The thumb strips the tips from a hand pipette by pressing this button, behind the handle's neck. Heights count from the upper end of its return spring at rest; distances from the push pin's axis.

- Push pin: 4 mm, with two barbs near its end at height 26 mm. The button must stay on it.
- Spring: 5.2 mm inside, 6.2 mm outside; 1.5 N at rest, 4 N when pressed.
- Guide pocket in the handle: 8.5 × 11.5 mm at height 0, widening upward by 0.6° a side.
- Travel: 7 mm down, ended by two ribs in the pocket, 5 mm to either side.
- Neck: an oval of 27.6 × 25.6 mm, its rear face 4.9 mm in front of the axis.
- Handle's shoulder: falls rearward at 33° from height 14 mm at the neck.
- Thumb: 35 N, in rough handling 50 N, about 8 mm behind the axis.
- Ethanol; steam at 121 °C.
- 10,000 a year.

The thumb presses 8 mm behind the pin, so the button needs a guided stem as well as a pad.

The stem tapers from 8.3 × 11.3 mm to 7.7 × 10.7 mm at its foot and runs in the pocket with about 0.4 mm a side. At 50 N the offset gives 400 N·mm, which even at the foot, its smallest section, would be only 400 / 101 = 4 MPa. The foot also carries the spring and lands on the two ribs.

Only the last 8 mm of the 26 mm hole grips the pin, at 3.9 mm on 4 mm. Below that the hole is wider, which shortens the press stroke. The pin's barbs hold on if the plastic relaxes in the autoclave.

The pad is about 21 mm wide and curves round the neck with some 0.4 mm of gap. Its front edge stays about 2 mm above the shoulder when pressed. It is hollow, with a 2.2 mm roof and 2.8 mm walls, because a solid head 6.8 mm thick would sink in moulding. PP withstands ethanol and steam.

The part in CadQuery (millimetres):

```python
"""Ejector button. A hollow thumb pad that hugs the handle's neck, on a stem."""

from math import sqrt

import cadquery as cq

DRAFT = 0.6
PRESS = 0.1
NECK_X = 14
HUG_R = 12.6
EJECTOR_X = 18.7
PIN_D = 4
BUTTON_W = 8
BUTTON_D = 11
BUTTON_HOLE = 26
BUTTON_TILT = 8
BUTTON_EDGE = 2.2


def head(inset, thick, r):
    """The thumb pad's outline, inset, between its tilted rim and a plane this far above it."""
    half = 21 / 2 - inset
    tip_x = 16 - inset
    round_x = tip_x - half
    hug = HUG_R + 0.1 + inset
    hug_x = NECK_X - HUG_R - EJECTOR_X
    corner_x = hug_x + sqrt(hug**2 - half**2)
    plan = (
        cq.Sketch()
        .segment((corner_x, -half), (round_x, -half))
        .arc((round_x, -half), (tip_x, 0), (round_x, half))
        .segment((round_x, half), (corner_x, half))
        .arc((corner_x, half), (hug_x + hug, 0), (corner_x, -half))
        .assemble()
        .vertices("<X")
        .fillet(r)
    )
    slab = (
        cq.Workplane("XY", origin=(0, 0, 22))
        .rect(100, 100)
        .extrude(thick)
        .rotate((0, 0, 0), (0, 1, 0), BUTTON_TILT)
    )
    return (
        cq.Workplane("XY", origin=(0, 0, 18))
        .placeSketch(plan)
        .extrude(15, taper=1)
        .intersect(slab)
    )


outer = (
    head(0, 6.8, BUTTON_EDGE + 0.4)
    .edges()
    .filter(lambda edge: abs(edge.tangentAt(0.5).z) < 0.5)
    .fillet(BUTTON_EDGE)
)

# The stem is widest at the top, inside the head, and narrows downward.
stem_top = BUTTON_HOLE + 1.9
stem = (
    cq.Workplane("XY")
    .placeSketch(cq.Sketch().rect(BUTTON_W + 0.3, BUTTON_D + 0.3).vertices().fillet(1.3))
    .extrude(stem_top, taper=DRAFT)
    .rotate((0, 0, 0), (1, 0, 0), 180)
    .translate((0, 0, stem_top))
)

lead_in = cq.Workplane("XY").circle((PIN_D + 0.5) / 2).extrude(BUTTON_HOLE - 8, taper=DRAFT)
pin_hole = cq.Workplane("XY").circle((PIN_D - PRESS) / 2).extrude(BUTTON_HOLE)

result = outer.cut(head(2.8, 4.6, 1)).union(stem).cut(lead_in).cut(pin_hole)
```
